A worm drive's grease bath is made of two aluminium halves that meet at upright faces 1 mm apart, and the joint must hold soft grease standing 9.5 mm above the base plate. One half is a round pan cut off flat: its face is 87.6 mm wide, its floor 6.5 mm thick, and its side walls start 40.3 mm from the middle and reach 21 mm up. The other half has a plain face and is swung slightly at assembly to set the gears, so the gap isn't quite even. The worm wheel passes through the joint, 77 mm wide there and at least 8.5 mm above the plate. The top is open. We need 20 a year.

A hard flat gasket wouldn't follow a gap that changes with the gear setting. Closed-cell foam does, and doesn't soak up grease. At 1.5 mm thick it is squeezed by a third in the 1 mm gap, which leaves it spring both ways.

The shape is a U, 88 mm wide and 21 mm high, since only floor and sides need sealing. The bottom strip is 6.5 mm high, level with the pan's floor, so it lies 2 mm under the wheel. The side strips are 4 mm wide and cover the pan's walls, and the 80 mm between them clears the wheel by 1.5 mm a side.

It is cut by a knife plotter from sheet, with no die to pay for, and stuck to the plain face so that it stays put while the halves are joined. It mustn't be cut by laser: NBR foam is commonly blended with PVC, which gives off hydrogen chloride when it burns.

The model, in FreeCAD:

```python
"""Bath gasket. Closed-cell NBR foam, stuck to the half with the plain face. The pan squeezes it by a third.
Drawn lying flat: y is the height above the base plate, x = 0 the middle of the joint, and z the thickness."""

import FreeCAD as App
import Part
from FreeCAD import Vector

PAN_T = 6.5
PAN_H = 21
BATH_END = 44
GASKET_T = 1.5
GASKET_W = 4

outer = Part.makeBox(2 * BATH_END, PAN_H, GASKET_T, Vector(-BATH_END, 0, 0))
inner = Part.makeBox(2 * (BATH_END - GASKET_W), PAN_H, GASKET_T, Vector(-(BATH_END - GASKET_W), PAN_T, 0))
gasket = outer.cut(inner)

result = gasket
Part.show(result)
```
